Each end of a plasma coil needs a joint that can be unscrewed. The coil is copper tube, 6 outside with a wall of 1, and ends level, 9 short of the axis of an upright copper conductor. The conductor's foot is 5 above the tube's axis and has an M5 thread. At one end of the coil it is a round post of 12, at the other a bar 10 square; the same part should serve both.

It carries 35 A rms (49 A peak) at 13.56 MHz, in moving air, at up to 125 °C. The joint to the tube is permanent. 60 a year.

A short block of copper bar, 10 square and 28 long, suits both conductors: its upper face lies 5 above the tube's axis, where they end. It is sawn and drilled, with no other shaping.

The tube enters a hole of 6.1, and the 0.05 all round draws in the silver braze. The hole is 14 deep and the tube fills 13 of it, more than twice its diameter, so the braze has ample area. The wall beside the hole is about 2.

A cross hole of 5.5, 6 from the other end, takes an M5 screw from below that pulls the lug up against the conductor.

At 13.56 MHz the current runs in the outer 0.02 mm. The lug is therefore silvered, which also keeps the contact face from oxidising when warm.

The part in build123d (millimetres):

```python
"""Coil lug."""

from functools import cache
from build123d import *

DOWN = (0, 0, -1)
RIGHT = (1, 0, 0)
LEFT = (-1, 0, 0)
ON_BASE = (Align.CENTER, Align.CENTER, Align.MIN)
CENTRE = [(0, 0)]
CLEARANCE = {3: 3.4, 4: 4.5, 5: 5.5, 6: 6.6, 8: 9}
COUNTERBORE = {3: 6.5, 4: 8, 5: 10, 6: 11, 8: 15}
COIL_TUBE = 6
LUG_H = 10
LUG_SPAN = (-6, 22)
LUG_SETBACK = 9
BRAZE_PLAY = 0.1


def level(points, z, x=0, y=0):
    return [(x + u, y + v, z) for u, v in points]


def facing(point, way):
    """A place whose z runs along way; on upright faces its x lies level."""
    return Plane(point, RIGHT if way[2] else (-way[1], way[0], 0), way).location


def block(x0, x1, y0, y1, z0, z1, r=0, mode=Mode.ADD):
    with BuildSketch(Plane.XY.offset(z0)) as plan:
        with Locations(((x0 + x1) / 2, (y0 + y1) / 2)):
            RectangleRounded(x1 - x0, y1 - y0, r) if r else Rectangle(x1 - x0, y1 - y0)
    extrude(plan.sketch, z1 - z0, mode=mode)


def drill(points, way, d, depth):
    with Locations(*[facing(p, way) for p in points]):
        Cylinder(d / 2, depth, align=ON_BASE, mode=Mode.SUBTRACT)


def screw_holes(points, way, size, depth, sunk=0):
    drill(points, way, CLEARANCE[size], depth)
    if sunk:
        drill(points, way, COUNTERBORE[size], sunk)


@cache
def make_coil_lug():
    with BuildPart() as lug:
        block(*LUG_SPAN, -LUG_H / 2, LUG_H / 2, -LUG_H / 2, LUG_H / 2)
        drill([(LUG_SPAN[1], 0, 0)], LEFT, COIL_TUBE + BRAZE_PLAY, LUG_SPAN[1] - LUG_SETBACK + 1)
        screw_holes(level(CENTRE, LUG_H / 2), DOWN, 5, LUG_H)
    return lug.part


result = make_coil_lug()
```
